- Joins the lower and upper tubes of a grab pole and lifts the upper one to wedge the pole.
- Lower tube: 34.1 mm bore. The part slides in it.
- Nut: 1-5/16-12 UN, 13 mm high, turning 5 mm above the lower tube's end.
- Upper tube: 34.1 mm bore, fixed to this part; its end needs a little clear length above the thread.
- Travel: at least 270 mm. At the top, at least 100 mm must stay in the lower tube, and the nut must not be able to go further.
- Load: 2,500 N of thrust, with 670 N m of bending at the nut. The lower tube yields at 690 N m.
- The thread is greased, indoors and covered.
- Quantity: 30,000 a year. The product is overweight, so mass counts.

Bending governs. The bore caps the outside at 34.1 mm, and the thread cuts that to about 30.7 mm at its root, so strength must come from the wall. Tube of 33.7 x 5.6 mm leaves 2,021 mm³ there: 670 N m gives 332 MPa, plus 7 from the thrust, against 355 for S355. That also just outlasts the lower tube. Solid bar would add weight for no gain in the column.

The tube is sawn to 484 mm, skimmed and threaded on a lathe. The thread is 422 mm long: 279 of travel, 13 for the nut and 130 below it. Allowing for the 5 mm under the nut, 125 mm stays in the lower tube.

Two lugs, staked 0.3 mm proud after the nut is on, stop it there. They still pass the bore.

Above the thread come 12 mm of run-out and plain shank, then 50 mm that is welded into the upper tube. Zinc plating protects the thread.

CAD program (OpenSCAD, mm):

```openscad
// Jack screw.

$fn = 96;

INNER_D = 33.7;  // everything that goes inside a pole tube
SCREW_WALL = 5.6;  // stronger in bending at the thread's root than the pole
THREAD_D = 33.3;
SCREW_TAIL = 130;  // under the nut at full travel: it carries the bending into the pole
// two lugs staked across the thread there stop the nut
STAKE_L = 4;
STAKE_H = 0.3;
STAKE_ARC = 30;
// between the full thread and the upper tube
SCREW_PLAIN = 12;
RUN_OUT = 3;
SCREW_SEAT = 50;  // inside the upper tube
SCREW_TIP = 1.5;
JACK_TRAVEL = 279;
NUT_H = 13;
THREAD_L = SCREW_TAIL + NUT_H + JACK_TRAVEL;
SCREW_L = THREAD_L + SCREW_PLAIN + SCREW_SEAT;

// The screw before it is staked, as the nut is run on.
module screw_blank() {
    bore = INNER_D / 2 - SCREW_WALL;
    r = THREAD_D / 2;
    shank = INNER_D / 2;
    end = THREAD_L + RUN_OUT;
    rotate_extrude()
        polygon([
            [bore, 0],
            [r - SCREW_TIP, 0],
            [r, SCREW_TIP],
            [r, end],
            [shank, end + RUN_OUT],
            [shank, SCREW_L],
            [bore, SCREW_L]
        ]);
}

// Two opposite arcs across the thread's crest, down from top.
module stake_arcs(top) {
    for (a = [0, 180])
        rotate([0, 0, a])
            rotate_extrude(angle = STAKE_ARC)
                translate([THREAD_D / 2 - STAKE_H, top - STAKE_L])
                    square([2 * STAKE_H, STAKE_L]);
}

module screw() {
    // each lug, and the punch's dent under it
    difference() {
        union() {
            screw_blank();
            stake_arcs(SCREW_TAIL);
        }
        stake_arcs(SCREW_TAIL - STAKE_L);
    }
}

screw();
```
